Four M4 button-head screws hold a portable stand to its frame and are undone after every event. Each needs a seat that keeps the head from chewing up the anodised aluminium under it. The seat drops into a flat-floored counterbore 15 mm across and 3 mm deep, with a 4.5 mm screw hole at its centre. The head is 7.6 mm across and 2.2 mm high, and may stand at most 0.5 mm above the plate. Tightening to 1.5 N m pulls the screw with about 1.9 kN. Eight seats are needed a year, for indoor use.

Under the bare head, 1.9 kN on about 30 mm² is 64 MPa, rubbed in again at each event. A ring that fills the counterbore offers about 140 mm², or 13 MPa if the load spreads evenly, and it doesn't turn on the aluminium with the screw.

I turn it from 303 stainless, which cuts freely and needs no coating. It is 14.8 mm across, so it drops in by hand, and 3 mm high, flush with the plate. A 0.3 mm chamfer at the foot keeps it off the counterbore's corner.

The head sits in a dish on a 1 mm web, so it ends 1 + 2.2 - 3 = 0.2 mm above the plate. The dish's floor is 8 mm wide, 0.2 mm clear of the head all round, and opens to 14 mm at the top. Dish, bore and outside are cut in one chucking; the ring is then parted off and its underside faced.

The part in build123d (millimetres):

```python
"""Seat ring."""

from build123d import *

CLEARANCE = {2.5: 2.9, 3: 3.4, 4: 4.5, 5: 5.5, 6: 6.6, 8: 9}  # ISO 273, medium
LEAD = 0.3  # lead-in of bores and shafts
SEAT_DEPTH = 3
RING_D, RING_MOUTH, RING_FLOOR, RING_WEB = 14.8, 14, 8, 1
STAND = (Align.CENTER, Align.CENTER, Align.MIN)
HANG = (Align.CENTER, Align.CENTER, Align.MAX)


def sink(d, depth):
    """A flat-bottomed hole at the current locations."""
    Cylinder(d / 2, depth, align=HANG, mode=Mode.SUBTRACT)


with BuildPart() as ring:
    Cylinder(RING_D / 2, SEAT_DEPTH, align=STAND)
    chamfer(ring.edges().sort_by(Axis.Z)[0], LEAD)
    with Locations((0, 0, SEAT_DEPTH)):
        Cone(RING_FLOOR / 2, RING_MOUTH / 2, SEAT_DEPTH - RING_WEB, align=HANG, mode=Mode.SUBTRACT)
        sink(CLEARANCE[4], SEAT_DEPTH)

result = ring.part
```
